As the rear lid of a three-pole switch block, this part shuts in the contacts, lets arc gas out backward and leaves six terminal screws reachable for a driver, without letting a finger touch metal; no spring pushes on it. Measured back from the block's front joint, the body's back face lies at 24 mm and is about 42 x 55 mm. Eaves stand round its upper and lower ends to 26.2 mm, beginning 26 mm from the axis, or 22.3 mm at the corners; more than 18.6 mm sideways the body steps down to 21.5 mm, and to 16.2 mm within 11.5 mm above and below the axis. It offers four snap bars, 6.75 mm sideways, with inner edges 8.4 mm above and below the axis and front faces at 12 mm, and six chimneys 8.2 mm across, 13.5 mm apart and 19.5 mm up and down, ending at 28.1. Along each side a tongue 0.9 mm thick, 16.6 mm from the axis, stands up to 27.3 mm; within 4.6 mm above and below the axis it reaches out to 19.5 mm, round a way of 36.6 x 7.6 mm for the carrier. Add-on poles reach the carrier through slots in the sides, 3.8 mm wide and ending at 17.6 mm, which must stay open. Four hooks of the mechanism housing reach back to 14.4 mm in the same ducts, their backs 12.4 mm from the axis, and must be kept from springing inward by 0.6 mm; a sliding carrier, 36 mm wide, whose beam of 35.2 x 7 mm crosses all three poles, ends at 27.3 mm in OFF and 4.2 mm further forward in ON, and the whole may reach 37 mm. Annual quantity: 100,000, flame-retardant.

No spring pushes on this lid, so snaps are enough. Four hooks, 2 mm thick, reach 12.1 mm forward to the bars and bend about 0.6 mm on the way in, a strain of 1.2%. Windows in the back let blades of the mould reach their catching faces, which saves slides.

Beside them, prongs slide in behind the mechanism housing's hooks with 0.1 to 0.2 mm to spare. Those hooks need 0.6 mm to let go, so closing the lid locks them.

The floor lies at 27.5 mm, 0.2 mm behind the carrier, and is 1.5 mm thick. Each of the six arc chambers has its own vent, 4 x 1 mm, so gas need not leave through another pole. Some still can: the carrier's way joins the three poles behind the beam, and when the contacts part, 1 mm into the opening stroke, the beam is still 3.4 mm from the floor. That leaves an opening of 3.4 x 7.6 mm, about 26 mm² against 4 mm² for a vent. The making and breaking tests of IEC 60947-3 at 690 V must show that no arc strikes across there before this lid is released. Over the chimneys stand low towers with 5.2 mm driver holes, ending at 29.8 mm.

The material is glass-filled, flame-retardant nylon, injection moulded. Pockets round the chimneys and tongues make the joint overlap.

CAD program (FreeCAD, mm):

```python
"""Base."""

import FreeCAD as App
import Part
from FreeCAD import Vector
from math import radians, tan

DRAFT = 0.5
LEAN = tan(radians(DRAFT))
PLAY = 0.2  # a side, between mouldings that run on each other
FIT = 0.1  # a side, between mouldings that nest
WALL = 1.5
CORNER_R = 1.2
BLOCK_W = 42
BLOCK_H = 55
HOOK_W, HOOK_T, HOOK_L, HOOK_PLAY, HOOK_HEAD, BARB = 2.8, 2, 12, 0.1, 2.3, 0.7
PITCH = 13.5
CHANNEL_X = 18.6
SIDE_WINDOW_W, SIDE_WINDOW_END = 3.8, 17.6
STEP_Z, EAVE_Y, EAVE_END, RECESS_Y, RECESS_Z = 21.5, 22.3, 26.2, 11.5, 16.2
BASE_END, TAB_H, CHEEK_Y, TOWER_W, TOWER_END = 29, 11, 18.5, 7, 29.8
BODY_END = 24
CHIMNEY_D = 8.2
CHIMNEY_END = 28.1
LAP_T = 0.9
DRIVER_D = 5.2  # for size 1 cross-tip and ISO 2380 0.8 x 4 drivers
HOOK_WINDOW, VENT_W, VENT_H = 2.2, 4, 1
TIE_X, TIE_H = 19.5, 9.2
CELL_W = 8.3
LANE_W = 6.2
CHAMBER_Y = 12
DUCT_W = 3.3
HOUSING_HOOK_Y = 14.3
BASE_HOOK_Y = 8.2
BAR_W = 2.1
TERMINAL_Y = 19.5
CARRIER_W = 36
CARRIER_T = 7
BASE_FLOOR = BASE_END - WALL
WAY_W = CARRIER_W + 3 * PLAY
WAY_H = CARRIER_T + 2.5 * PLAY
POLES = (-PITCH, 0, PITCH)
DUCTS = (-PITCH / 2, PITCH / 2)
SIDES = (-1, 1)


def outline(corners, z, inset=0):
    """A wire at height z, drawn in by inset, from counter-clockwise corners (x, y) or, for round right angles, (x, y, radius)."""
    spots = []
    for i, (x, y, *radius) in enumerate(corners):
        before, after = corners[i - 1], corners[(i + 1) % len(corners)]
        u = Vector(x - before[0], y - before[1], 0).normalize()
        v = Vector(after[0] - x, after[1] - y, 0).normalize()
        mitre = Vector(-u.y - v.y, u.x + v.x, 0) * (1 / (1 + u.dot(v)))
        corner = Vector(x, y, z) + mitre * inset
        if radius:
            r = radius[0] - inset
            middle = corner + mitre * (r - r / mitre.Length)
            spots.append((corner - u * r, middle, corner + v * r))
        else:
            spots.append((corner,))
    edges = []
    for i, spot in enumerate(spots):
        if len(spot) == 3:
            edges.append(Part.Arc(*spot).toShape())
        edges.append(Part.LineSegment(spot[-1], spots[(i + 1) % len(spots)][0]).toShape())
    return Part.Wire(edges)


def drafted(corners, start, end):
    """A solid from z = start to end, its walls leaning in by the mould's draft."""
    return Part.makeLoft([outline(corners, start), outline(corners, end, abs(end - start) * LEAN)], True, True)


def halves(points):
    """An outline from its right half."""
    return [*points, *((-u, v, *r) for u, v, *r in reversed(points))]


def quarters(points):
    """An outline from its first quarter."""
    return halves([*((u, -v, *r) for u, v, *r in reversed(points)), *points])


def rectangle(width, length, x=0, y=0):
    """The corners of a rectangle around (x, y)."""
    u, v = width / 2, length / 2
    return [(x - u, y - v), (x + u, y - v), (x + u, y + v), (x - u, y + v)]


def lanes(width, near, far):
    """Rectangles from y = near to far in both halves of the block, for the ducts between the poles."""
    return [rectangle(width, far - near, x, s * (near + far) / 2) for x in DUCTS for s in SIDES]


def hook():
    """A snap arm that stands on z = 0, its barb toward +y."""
    catch = HOOK_L + HOOK_PLAY
    neck, end = catch * LEAN, catch + HOOK_HEAD
    profile = [(-HOOK_W, 0), (0, 0), (neck, catch), (neck + BARB, catch), (neck + BARB, catch + 0.6), (-0.3, end), (-HOOK_W, end), (-HOOK_W, 0)]
    side_view = Part.Face(Part.makePolygon([Vector(-HOOK_W, y, z) for y, z in profile]))
    return drafted(rectangle(HOOK_W, 2 * HOOK_T), 0, end).common(side_view.extrude(Vector(2 * HOOK_W, 0, 0)))


def side_window():
    """The slots through which add-on poles reach the carrier."""
    foot = SIDE_WINDOW_W / 2 + 0.1
    tip = foot - SIDE_WINDOW_END * LEAN
    profile = [(-foot, 0), (foot, 0), (tip, SIDE_WINDOW_END), (-tip, SIDE_WINDOW_END), (-foot, 0)]
    slot = Part.Face(Part.makePolygon([Vector(-2 * PITCH, y, z) for y, z in profile])).extrude(Vector(4 * PITCH, 0, 0))
    rims = [e for e in slot.Edges if e.BoundBox.ZMin > SIDE_WINDOW_END - 0.1 and abs(e.CenterOfMass.x) < 0.1]
    return slot.makeFillet(SIDE_WINDOW_W / 2 - 0.2, rims)


def lap(play=0):
    """Plan of the body's two tongues, which stand in the base and close the seam along the sides."""
    inner = PITCH + LANE_W / 2
    plan = []
    for s in SIDES:
        plan.append(rectangle(LAP_T + 2 * play, 2 * TERMINAL_Y, s * (inner + LAP_T / 2)))
        plan.append(rectangle(TIE_X - inner + 2 * play, TIE_H + 2 * play, s * (inner + TIE_X) / 2))
    return plan


def hook_windows():
    """The ways from the base's back to the catching faces of its hooks."""
    y = BASE_HOOK_Y + HOOK_WINDOW / 2
    return [drafted(rectangle(DUCT_W - FIT, HOOK_WINDOW + PLAY, x, s * y), BASE_END, BODY_END - HOOK_L - HOOK_PLAY) for x in DUCTS for s in SIDES]


def vent():
    """A slot through the base's back, from z = 0 down."""
    u, r = (VENT_W - VENT_H) / 2, VENT_H / 2
    wire = Part.Wire([
        Part.LineSegment(Vector(-u, -r, 0), Vector(u, -r, 0)).toShape(),
        Part.Arc(Vector(u, -r, 0), Vector(u + r, 0, 0), Vector(u, r, 0)).toShape(),
        Part.LineSegment(Vector(u, r, 0), Vector(-u, r, 0)).toShape(),
        Part.Arc(Vector(-u, r, 0), Vector(-u - r, 0, 0), Vector(-u, -r, 0)).toShape(),
    ])
    return Part.Face(wire).extrude(Vector(0, 0, -WALL))


top, side = BLOCK_H / 2, (BLOCK_W + PLAY) / 2
waist = [(side, TAB_H / 2), (CHANNEL_X, TAB_H / 2), (CHANNEL_X, CHEEK_Y), (side, EAVE_Y - FIT)]
base = drafted(quarters([*waist, (side, (BLOCK_H + PLAY) / 2, CORNER_R)]), EAVE_END, BASE_END)
envelope = Part.makeBox(2 * BLOCK_W, BLOCK_H + 2 * PLAY, BASE_END, Vector(-BLOCK_W, -top - PLAY, 0))
eaves = [e for e in envelope.Edges if e.BoundBox.ZMin > BASE_END - 0.1 and abs(e.CenterOfMass.x) < 0.1]
base = base.common(envelope.makeFillet(3.5, eaves))

# Each tower is made of two overlapping halves
tower_l = top - TERMINAL_Y + TOWER_W / 2
half = drafted(
    [(-TOWER_W / 4, -tower_l / 2), (TOWER_W / 2, -tower_l / 2, 0.8), (TOWER_W / 2, tower_l / 2, 0.8), (-TOWER_W / 4, tower_l / 2)],
    EAVE_END, TOWER_END)
tower = half.fuse(half.rotated(Vector(0, 0, 0), Vector(0, 0, 1), 180)).removeSplitter()
tower_y = (top + TERMINAL_Y - TOWER_W / 2) / 2
base = base.multiFuse([tower.translated(Vector(x, s * tower_y, 0)) for x in POLES for s in SIDES]).removeSplitter()

skirt = drafted(quarters([*waist, (CHANNEL_X, EAVE_Y - FIT), (CHANNEL_X, top - WALL - FIT)]), EAVE_END, RECESS_Z + FIT)
base = base.fuse(skirt).removeSplitter()
recess_l = BLOCK_H - 2 * RECESS_Y
for y in (RECESS_Y, -RECESS_Y - recess_l):
    base = base.cut(Part.makeBox(2 * BLOCK_W, recess_l, STEP_Z + FIT - RECESS_Z, Vector(-BLOCK_W, y, RECESS_Z)))
for plan in (rectangle(2 * (CHANNEL_X + PLAY), BLOCK_H), rectangle(2 * (TIE_X + PLAY), TIE_H + 2 * PLAY)):
    base = base.cut(drafted(plan, RECESS_Z, BODY_END))
base = base.cut(side_window()).removeSplitter()

# The body's cells, ducts and ways run on to the floor, with room for its tongues and chimneys
plans = [rectangle(CELL_W - FIT, 2 * CHAMBER_Y, x) for x in POLES]
plans += lap(FIT)
plans += [rectangle(DUCT_W, 2 * (BASE_HOOK_Y - HOOK_T), x) for x in DUCTS]
plans += lanes(DUCT_W, HOUSING_HOOK_Y - WALL, top - 2 * WALL)
plans.append(rectangle(WAY_W, WAY_H + FIT))
for plan in plans:
    base = base.cut(drafted(plan, BODY_END, BASE_FLOOR))
base = base.removeSplitter()
for d, start, end in ((CHIMNEY_D + PLAY, BODY_END, CHIMNEY_END + FIT), (DRIVER_D, TOWER_END, BODY_END)):
    h = abs(end - start)
    for x in POLES:
        for s in SIDES:
            base = base.cut(Part.makeCone(d / 2, d / 2 - h * LEAN, h, Vector(x, s * TERMINAL_Y, start), Vector(0, 0, end - start)))

# Each arc chamber has a vent of its own to the rear
for x in POLES:
    for s in SIDES:
        base = base.cut(vent().translated(Vector(x, s * (CHAMBER_Y - VENT_H), BASE_END)))

# Prongs pass behind the housing's hooks and lock them
prongs = []
for plan in lanes(HOOK_W, BASE_HOOK_Y + BAR_W + 2.5 * FIT, HOUSING_HOOK_Y - HOOK_T + FIT / 2):
    prong = drafted(plan, BODY_END, BODY_END - HOOK_L)
    prongs.append(prong.makeChamfer(0.4, [e for e in prong.Edges if e.BoundBox.ZMax < BODY_END - HOOK_L + 0.1]))
base = base.multiFuse(prongs).removeSplitter()

# Hooks, each over a window
hooks = []
for s, axis in ((1, Vector(0, 1, 0)), (-1, Vector(1, 0, 0))):
    hanging = hook().rotated(Vector(0, 0, 0), axis, 180)
    hooks += [hanging.translated(Vector(x, s * BASE_HOOK_Y, BODY_END)) for x in DUCTS]
base = base.multiFuse(hooks).removeSplitter()
for window in hook_windows():
    base = base.cut(window)

result = base.removeSplitter()
Part.show(result)
```
